We need the piece that closes the rear of a quadcopter's body and carries its GPS receiver, 17 x 15 mm, facing the sky. Datum: x forward from the craft's centre, y left, z up from the frame's underside; the frame's top is at z 4.

It fits between two side plates 21.0 mm apart. M2 screws come through them at x -24.2, z 11.0 and reach 2.6 mm past their inner faces. Two more come up through the frame at x -29, y ±7.8 and reach 4 mm above its top.

An eight-wire harness, 8 mm wide, bows back to x -24 between z 8 and 13. The boards ahead of it begin at x -20, and with their wiring they stand up to z 14.7. The camera's support begins at x -7. The GPS's four wires must get down to the boards near x -12, y -4.2. Build 150 a year, for outdoor use.

The receiver needs 17 mm of length, and the only free place lies partly over the harness and the boards. I give the tail a deck that slopes up forward at 19.5 degrees, from z 11.4 at the rear to about 20.6 at x -8. It clears the wiring below, and its forward half is a plain 1.2 mm shelf.

Under the deck a chamber 10.4 mm wide takes the harness's bow. The blocks left on either side are thick enough for brass inserts: two from below and one from each side plate. A rounded notch in the deck's front edge, 4.6 mm wide, lets the GPS wires down.

The piece is 21 mm wide, so the plates grip it. It is sintered in PA12, lying on its side, because a slope built upright would show every layer as a step.

CAD program (FreeCAD, mm):

```python
"""Tail. Closes the body over the harness at the rear, and carries the GPS on its sloping deck."""

import math

import FreeCAD as App
import Part
from FreeCAD import Vector

INSERT_D, INSERT_L, INSERT_HOLE = 3.0, 3.0, 4.8
FRAME_T = 4.0
TAIL_SCREW = (-29.0, 7.8)
GPS_SOCKET_AT = (8.6, -4.2)
SERIAL_MOUTH = (4.6, 2.1)
PLATE_Y = 10.5
REAR_SCREW = (-24.2, 11.0)
PIVOT = (12.0, 29.5)
DECK_ANGLE, DECK_AT, DECK_T = 19.5, (-34.0, 11.4), 1.3
TAIL_X, TAIL_FRONT, DECK_END, TAIL_ROOM = -35.4, -20.6, -8.0, 5.2
GPS_LEAD_X = -11.8
SIDES = (-1, 1)


def outline(points):
    """A polygon through the points, whichever way round they run."""
    return Part.Face(Part.makePolygon([*points, points[0]]))


def both_sides(x, y):
    return [(x, s * y) for s in SIDES]


def deck_z(x):
    return DECK_AT[1] + (x - DECK_AT[0]) * math.tan(math.radians(DECK_ANGLE))


def across(points, half_width):
    """A prism with its (x, z) outline, reaching half_width to each side."""
    face = outline([Vector(x, -half_width, z) for x, z in points])
    return face.extrude(Vector(0, 2 * half_width, 0))


tail = across([(TAIL_FRONT, FRAME_T), (TAIL_FRONT, deck_z(TAIL_FRONT) - DECK_T), (DECK_END, deck_z(DECK_END) - DECK_T), (DECK_END, deck_z(DECK_END)),
               DECK_AT, (TAIL_X, DECK_AT[1] - 1.8), (TAIL_X, FRAME_T + 2), (TAIL_X + 2, FRAME_T)], PLATE_Y)

# bevelled rear corners
for s in SIDES:
    corner = outline([Vector(TAIL_X, s * (PLATE_Y - 2), 0), Vector(TAIL_X + 2, s * PLATE_Y, 0), Vector(TAIL_X, s * PLATE_Y, 0)])
    tail = tail.cut(corner.extrude(Vector(0, 0, PIVOT[1])))

rear = TAIL_X + 3
tail = tail.cut(across([(rear, FRAME_T), (TAIL_FRONT, FRAME_T), (TAIL_FRONT, deck_z(TAIL_FRONT) - DECK_T), (rear, deck_z(rear) - DECK_T)], TAIL_ROOM))

for x, y in both_sides(*TAIL_SCREW):
    tail = tail.cut(Part.makeCylinder(INSERT_D / 2, INSERT_HOLE, Vector(x, y, FRAME_T)))
for s in SIDES:
    tail = tail.cut(Part.makeCylinder(INSERT_D / 2, INSERT_L + 1, Vector(REAR_SCREW[0], s * PLATE_Y, REAR_SCREW[1]), Vector(0, -s, 0)))

# notch for the GPS lead
length, width = 2 * (DECK_END - GPS_LEAD_X) + 3, SERIAL_MOUTH[0]
notch = Part.makeBox(length, width, PIVOT[1],
                     Vector(DECK_END - length / 2, GPS_SOCKET_AT[1] - width / 2, deck_z(TAIL_FRONT) - DECK_T))
notch = notch.makeFillet(1, [e for e in notch.Edges if e.BoundBox.ZLength > PIVOT[1] / 2])
tail = tail.cut(notch)

result = tail.removeSplitter()
Part.show(result)
```
